- Movable weight for levelling an underwater vehicle and for changing between salt and fresh water.
- The vehicle displaces 12.3 litres. It carries six weights at sea; taking four off must make up for fresh water.
- Seat: the underside of a plastic rail 26 mm wide, beside a side plate. Blind M5 threads, 8.3 mm deep, run along its middle at a 25 mm pitch.
- Weights must be able to sit end to end on every second thread.
- The ground is 15 mm below the rail; nothing may catch on it.
- Depot staff move the weights with a hex key.
- Immersion in seawater, scraping over stone.
- 900 a year.

Fresh water carries 12.3 litres × 25 g = 0.31 kg less, so each of the four weights must count for about 78 g under water. A block of 316 stainless, 25 × 10 × 48 mm, weighs 89 g less 11 g of buoyancy, which is right.

Stainless needs no paint that scraping could remove. The block is sawn from flat bar, drilled and countersunk, with no other machining.

The width stays within the rail. A length of 48 mm leaves 2 mm between neighbours that sit 50 mm apart. At 10 mm thick, the weight stays 5 mm off the ground. Two holes 25 mm apart fit any two neighbouring threads, and the countersinks are deep enough to put the M5 heads 1 mm below the surface, out of reach of stones.

The model, in FreeCAD:

```python
"""Trim weight."""

import FreeCAD as App
import Part
from FreeCAD import Vector

SIDES = (1, -1)
CLEAR = {2: 2.4, 2.2: 2.4, 2.5: 2.75, 3: 3.4, 4: 4.5, 5: 5.5, 10: 10.2, 14: 14.2}  # clearance holes
SUNK_HEAD, SUNK_UNDER = {3: (6.7, 1.85, 2), 5: (11.2, 3.1, 3)}, {3: 0.3, 5: 1}  # ISO 10642, and how far each lies under the surface
TRIM_WEIGHT = (25, 10, 48)
BALLAST_PITCH = 25
SUNK_MOUTH = {d: SUNK_HEAD[d][0] + 2 * under for d, under in SUNK_UNDER.items()}


def sunk_hole(d, depth):
    profile = [(0, -depth), (CLEAR[d], -depth), (CLEAR[d], (CLEAR[d] - SUNK_MOUTH[d]) / 2), (SUNK_MOUTH[d], 0), (0, 0)]
    points = [Vector(diameter / 2, 0, z) for diameter, z in profile]
    section = Part.Face(Part.makePolygon(points + points[:1]))
    return section.revolve(Vector(0, 0, 0), Vector(0, 0, 1), 360)


def sink(part, hole, places):
    """Cuts the hole at each place of the part; a place's +z points out of the metal."""
    return part.cut([hole.transformed(place.toMatrix()) for place in places])


DOWN = App.Rotation(Vector(1, 0, 0), 180)
BALLAST_SINKS = [App.Placement(Vector(s * BALLAST_PITCH / 2, 0, 0), DOWN) for s in SIDES]

wide, thick, long = TRIM_WEIGHT
weight = Part.makeBox(long, wide, thick, Vector(-long / 2, -wide / 2, 0))
weight = sink(weight, sunk_hole(5, thick), BALLAST_SINKS)

result = weight
Part.show(result)
```
